Running free on a fixed, greased 1.2 mm steel pin, this compound gear makes the first two reductions in a steering servo. With its underside as z=0, a 9-tooth brass pinion (module 0.2, shift +0.65, tip 2.38 mm) drives it 7:1 from 7.2 mm away, between z=−0.3 and 1.0; on the same side and axis, a 39-tooth wheel (module 0.3, shift −0.23, tip 12.08 mm) lies at z=1.05 to 2.3 and must be driven at 39:9. Pressure angle is 22.5° throughout, another gear rests on top at z=2.65, and the recess around it is 13.2 mm wide. It turns at up to 2,900 rpm and carries 20 mN m at stall; yearly need, 100,000.

The ratios fix 63 teeth below and 9 above. The wheel sees only 2.8 mN m / 0.83 mm = 3.4 N from the brass pinion, so module 0.2 and a 0.7 mm face are enough. That thin face ends 0.35 mm below the next wheel. Its 12.8 mm tip leaves 0.2 mm to the recess all round.

The small gear carries about 20 / 1.25 = 16 N, so it has module 0.3. It runs the full 1.95 mm up to the gear above, so it also serves as the spacer between them.

PA6-GF30 is moulded with both sets of teeth in one half of the tool, because an offset between them would tighten one mesh every turn. The bore is cored at 1.0 mm and reamed to 1.22 mm, which gives 0.01 mm a side on the pin. The pin comes in from above once the gear is in place, and the 0.12 mm chamfer on its own end leads it; the bore's chamfer, at the bottom, only rids the reamed edge of burrs.

The model, in CadQuery:

```python
"""First gear."""

import math
import cadquery as cq

DECK_Z = 14.4
FLOAT = 0.15  # end play of the gears, so that they are never clamped
PRESSURE_ANGLE, BACKLASH = 22.5, 0.03  # least backlash of a pair, in mm; the wheels' shifts add up to 0.02
# module, count, shift, tip_d, foot_d, turn
WHEEL_1 = (0.2, 63, -0.71, 12.8, 12.03, 0)
PINION_1 = (0.3, 9, 0.15, 3.4, 2.47, 0)
FACE_1 = 0.7
FACE_2 = 1.25
LEVEL_GAP, GEAR_GAP = FLOAT + 0.2, 0.2  # between two levels, and between a gear and the recess
WHEEL_1_Z = DECK_Z + GEAR_GAP
WHEEL_2_Z = WHEEL_1_Z + FACE_1 + LEVEL_GAP
PINION_3_Z = WHEEL_2_Z + FACE_2 + LEVEL_GAP
BORE_D = 1.22
PIN_CHAMFER = 0.12


def polar(r, degrees):
    return r * math.cos(math.radians(degrees)), r * math.sin(math.radians(degrees))


def toothed(teeth, z):
    """The outline of a spur gear at height z. Inside the base circle the flanks are radial; one arc joins each to the next."""
    module, count, shift, tip_d, foot_d, turn = teeth
    angle, pitch = math.radians(PRESSURE_ANGLE), 360 / count
    base_r, foot_r, tip_r = module * count / 2 * math.cos(angle), foot_d / 2, tip_d / 2

    def roll(r):
        return math.acos(min(base_r / r, 1))

    def half_tooth(r):
        at_pitch = (math.pi / 2 + 2 * shift * math.tan(angle) - BACKLASH / 2 / module) / count
        return math.degrees(at_pitch + math.tan(angle) - angle - math.tan(roll(r)) + roll(r))

    half_gap = math.radians(pitch / 2 - half_tooth(foot_r))
    root_r = foot_r * (math.cos(roll(foot_r)) - math.sin(half_gap)) / math.cos(half_gap + roll(foot_r))
    radii = [foot_r + (tip_r - foot_r) * (k / 7) ** 1.5 for k in range(8)]

    outline = cq.Workplane("XY", origin=(0, 0, z)).moveTo(*polar(foot_r, turn * pitch - half_tooth(foot_r)))
    for k in range(count):
        middle = (k + turn) * pitch
        rising = [polar(r, middle - half_tooth(r)) for r in radii]
        falling = [polar(r, middle + half_tooth(r)) for r in reversed(radii)]
        outline = (
            outline.spline(rising[1:], includeCurrent=True)
            .threePointArc(polar(tip_r, middle), falling[0])
            .spline(falling[1:], includeCurrent=True)
            .threePointArc(polar(root_r, middle + pitch / 2), polar(foot_r, middle + pitch - half_tooth(foot_r)))
        )
    return outline.close()


# Low on the centre pin, driven by the motor pinion
height = PINION_3_Z - WHEEL_1_Z
gear = (
    toothed(WHEEL_1, 0)
    .extrude(FACE_1)
    .union(toothed(PINION_1, FACE_1).extrude(height - FACE_1))
    .faces("<Z")
    .workplane(origin=(0, 0, 0))
    .hole(BORE_D)
)
gear = gear.faces("<Z").edges(cq.selectors.NearestToPointSelector((0, 0, 0))).chamfer(PIN_CHAMFER)

result = gear
```
